- Holds a drone's tail boom under the main plate, and the servo that tilts the tail rotor, in line with each other.
- Datum: z from the boom's axis, y rearward from the front motor line, x from the centreline, positive to the right as seen from the nose.
- Main plate's underside at z = 10.5, with M3 screws through it at x = ±13, y = 220 and 253. Separate caps close on the boom from below on the same screws.
- Boom: 18 mm tube from y = 214.5 rearward, with a 3 mm hole on top at y = 253. A bearing flange, also 18 mm across, stands ahead of it from y = 209.5.
- Side frames at x = ±26.5, with M3 screws at y = 220, z = 5.5.
- Servo: 26 × 13 mm case, x = -19.5 to 6.5; lugs' rear face at y = 176; screws at x = -22 and 9.
- A lever at y = 202 to 208 swings ±35° about the axis, reaching 10.5 mm above it and 17.2 mm below. Nuts hang under the plate at (±18, 200).
- Three motor leads pass on the servo's right.
- Loads: 9.5 N up at y = 483; 37 N sideways from the servo's link at stall.
- 100 a year.

Servo and boom must share one axis, so one PA12 print carries both and no fitting is needed.

The tail's 9.5 N acts 263 mm behind the front clamp. With the clamps 33 mm apart, the rear one takes 76 N. Each clamp is 10 mm wide. Its half stops 0.25 mm above the axis, so a gap remains to the cap and the screws always grip the tube. A 2.8 mm peg in the rear clamp enters the boom's hole and stops it from sliding.

The servo's lugs screw to an upright wall 6.5 mm thick. The link's 37 N would bend that wall sideways, so a 3 mm web lies flat under the main plate and ties it to the front clamp. The web has a 17 mm wide slot for the lever and the bearing's flange, and 8.5 mm holes for the nuts. A 7 mm eye to the right of the servo keeps the motor leads off the moving link. Brass inserts in both flanks take the side frames' screws.

The part in CadQuery (millimetres):

```python
"""Boom saddle. Upper half of both boom clamps, and the servo's mount; z = 0 is the boom's axis."""

import cadquery as cq

M3_CLEAR = 3.4
M3_INSERT = 4
INSERT_DEPTH = 6
ARM_Z = 162.5
SLEEVE_H = 16
WASHER_T = 1
CLAMP_GAP = 0.5
PLATE_T = 4
FRAME_X = 26.5
PLATE_GAP = SLEEVE_H + 2 * WASHER_T
MAIN_TOP = ARM_Z - PLATE_GAP / 2
MAIN_Z = MAIN_TOP - PLATE_T
SPINE_END = 261
BLOCK_H = 10
SIDE_SCREW_Z = MAIN_Z - BLOCK_H / 2
BOOM_Z = 139
BOOM_D = 18
BOOM_FROM = 214.5
SADDLE_YS = (220, 253)
SADDLE_W = 10
SADDLE_SCREW = 13
PEG_D = 3
SERVO, SERVO_AXIS, SERVO_Y, SERVO_LUG, SERVO_HOLES = (26, 26, 13), 6.5, 183, (-9, 2), 31
MOUNT_FROM, MOUNT_W = SERVO_Y + sum(SERVO_LUG), 6.5
WEB_T, WEB_SLOT, WEB_HOLE_D = 3, (17, 14.5), 8.5  # the web that braces the servo's mount against the link, its slot for the lever and the bearing's flange, and its holes for the nuts under the main plate
FAIRLEAD, FAIRLEAD_D = (17.5, 2), 7  # the eye beside the servo that keeps the tail's leads off the link
BOARD_HOLES = 36
FLIGHT_Y = 182
SIDES = (-1, 1)


def both(x, y):
    return [(side * x, y) for side in SIDES]


def across(y):
    """The plane across the craft at y, with x to the right and z up; it faces the nose."""
    return cq.Workplane("XZ", origin=(0, y, 0))


def side_insert_holes(places):
    """Holes for heat-set inserts in both flanks, at each (y, z)."""
    holes = cq.Workplane("YZ").pushPoints(places).circle(M3_INSERT / 2).extrude(INSERT_DEPTH, both=True)
    return holes.translate((-FRAME_X, 0, 0)).union(holes.translate((FRAME_X, 0, 0)))


SERVO_SCREWS = [SERVO_AXIS - SERVO[0] / 2 + side * SERVO_HOLES / 2 for side in SIDES]

top, first, last = MAIN_Z - BOOM_Z, *SADDLE_YS
flanks = side_insert_holes([(first, SIDE_SCREW_Z - BOOM_Z)])

clamp = cq.Workplane("XY", origin=(0, 0, CLAMP_GAP / 2))
clamp_h = top - CLAMP_GAP / 2
saddle = (
    clamp.center(0, first).rect(2 * FRAME_X, SADDLE_W).extrude(clamp_h)
    .union(clamp.center(0, last).rect(2 * SADDLE_SCREW + 7, SADDLE_W).extrude(clamp_h))
    .union(
        clamp.pushPoints(both(FRAME_X - 1.75, (MOUNT_FROM + first) / 2))
        .rect(2.5, first - MOUNT_FROM)
        .extrude(clamp_h)
    )
    .union(
        clamp.pushPoints(both(SADDLE_SCREW, (first + last) / 2))
        .rect(2, last - first)
        .extrude(clamp_h)
    )
)

mount_x = FRAME_X - 0.5
mount_bottom = -SERVO[2] / 2
lug_end = SERVO_SCREWS[1] + 2.5 + 1
eye_bottom = FAIRLEAD[1] - FAIRLEAD_D / 2 - 1.5
servo_left = SERVO_AXIS - SERVO[0] / 2 - (SERVO[0] + 0.4) / 2
servo_right = servo_left + SERVO[0] + 0.4
servo_top = -1 + (SERVO[2] + 2.4) / 2
mount = (
    across(MOUNT_FROM)
    .polyline([
        (-mount_x, top),
        (-mount_x, mount_bottom),
        (servo_left, mount_bottom),
        (servo_left, servo_top),
        (servo_right, servo_top),
        (servo_right, mount_bottom),
        (lug_end, mount_bottom),
        (lug_end, eye_bottom),
        (mount_x, eye_bottom),
        (mount_x, top),
    ])
    .close()
    .pushPoints([FAIRLEAD])
    .circle(FAIRLEAD_D / 2)
    .pushPoints([(x, 0) for x in SERVO_SCREWS])
    .circle(1.7 / 2)
    .extrude(-MOUNT_W)
)

web_end = first - SADDLE_W / 2
web_plane = cq.Workplane("XY", origin=(0, 0, top - WEB_T))
web = (
    web_plane.pushPoints([(0, (MOUNT_FROM + web_end) / 2)])
    .rect(2 * FRAME_X - 1, web_end - MOUNT_FROM)
    .pushPoints(both(BOARD_HOLES / 2, FLIGHT_Y + BOARD_HOLES / 2))
    .circle(WEB_HOLE_D / 2)
    .extrude(WEB_T)
    .cut(web_plane.center(0, web_end - WEB_SLOT[1] / 2).rect(*WEB_SLOT).extrude(WEB_T))
)

boom = across(BOOM_FROM).circle(BOOM_D / 2).extrude(BOOM_FROM - SPINE_END)
# the peg that keeps the boom from sliding
peg = (
    cq.Workplane("XY", origin=(0, last, top - 0.5))
    .circle(PEG_D / 2 - 0.1)
    .extrude(-(top - BOOM_D / 2 + 1))
)
screws = (
    cq.Workplane("XY")
    .pushPoints([p for y in SADDLE_YS for p in both(SADDLE_SCREW, y)])
    .circle(M3_CLEAR / 2)
    .extrude(top + 1)
)

result = saddle.union(mount).union(web).cut(boom).union(peg).cut(screws).cut(flanks)
```
